A screwdriver must be able to free a cabinet door that is latched by a spring-loaded slide. This part sits on the screwdriver's shaft, inside the handle, and pushes the slide back.
- Shaft: 5.9 mm across, with two flats 4.8 mm apart; up to 2 N m.
- Slide: carries a 3 mm pin parallel to the shaft. The pin's centre moves along a straight line that passes 6.7 mm from the shaft's axis, from 4.5 mm on one side of the nearest point to 5.5 mm on the other, where the slide stops solid.
- At rest the part must stand clear of the pin's whole path, so that the slide never turns the shaft. The finger then leans on a casting wall that stands square to the pin's line, 8 mm from the shaft's axis, beyond the 4.5 mm end.
- Room along the shaft: 2.1 mm, between a casting wall and a clip.
- Greased, inside a sealed casting, 10,000 a year.

At the end of its path the pin's centre is √(6.7² + 5.5²) = 8.7 mm from the axis, so the finger is 9 mm long and the force there is 2 N m / 8.7 mm = 230 N.

The finger's working face is offset 1.5 mm from the axis, the pin's own radius. It touches on one side only: it pushes the pin back but is never pulled along.

A flat shape with a non-round hole suits pressing and sintering, which forms the 5 mm flats without broaching. The part is 2 mm thick and hardened.

Sintered steel is sensitive to notches, so the finger is 3 mm deep and meets the 9 mm hub in a 1.5 mm fillet. I estimate a peak stress of about 990 MPa against a handbook strength of 1,450. Samples must be tried at 2 N m.

CAD program (FreeCAD, mm):

```python
"""Defeater crank. Turned clockwise as seen from the screwdriver's end, at -Z, its finger pushes the slide's stud back; the slide never has to turn it in normal use."""

import math

import FreeCAD as App
import Part
from FreeCAD import Vector

STUD_D = 3
PLAY = 0.2
DEFEAT_BORE = 6
DEFEAT_HEAD_D = 8
DEFEAT_FLATS = 4.8
FINGER_L = 9
FINGER_R = 2.5
FINGER_ROOT_R = 1.5
DEFEAT_HUB_R = 4.5
DEFEAT_T = 2
FINGER_TIP_R = 0.3


def defeater_seat():
    width = DEFEAT_FLATS + PLAY
    flats = Part.makeBox(width, DEFEAT_HEAD_D, DEFEAT_T, Vector(-width / 2, -DEFEAT_HEAD_D / 2, -DEFEAT_T))
    return Part.makeCylinder(DEFEAT_BORE / 2, DEFEAT_T, Vector(0, 0, -DEFEAT_T)).common(flats)


def corner_arc(start, end, centre):
    """The shorter arc from start to end about centre."""
    radius = (start - centre).Length
    middle = centre + ((start - centre) + (end - centre)).normalize() * radius
    return Part.Arc(start, middle, end)


# centre of the root fillet, tangent to the hub and to the finger's upper side
root_y = -STUD_D / 2 + FINGER_ROOT_R
root_x = math.sqrt((DEFEAT_HUB_R + FINGER_ROOT_R) ** 2 - root_y**2)
k = DEFEAT_HUB_R / (DEFEAT_HUB_R + FINGER_ROOT_R)

p1 = Vector(0, -DEFEAT_HUB_R, 0)
p2 = Vector(FINGER_L - FINGER_R, -DEFEAT_HUB_R, 0)
p3 = Vector(FINGER_L, -DEFEAT_HUB_R + FINGER_R, 0)
p4 = Vector(FINGER_L, -STUD_D / 2 - FINGER_TIP_R, 0)
p5 = Vector(FINGER_L - FINGER_TIP_R, -STUD_D / 2, 0)
p6 = Vector(root_x, -STUD_D / 2, 0)
p7 = Vector(k * root_x, k * root_y, 0)

outline = [
    Part.LineSegment(p1, p2),
    corner_arc(p2, p3, Vector(p2.x, p3.y, 0)),
    Part.LineSegment(p3, p4),
    corner_arc(p4, p5, Vector(p5.x, p4.y, 0)),
    Part.LineSegment(p5, p6),
    corner_arc(p6, p7, Vector(root_x, root_y, 0)),
    Part.Arc(p7, Vector(-DEFEAT_HUB_R, 0, 0), p1),
]
profile = Part.Face(Part.Wire([curve.toShape() for curve in outline]))
crank = profile.extrude(Vector(0, 0, -DEFEAT_T)).cut(defeater_seat())

result = crank
Part.show(result)
```
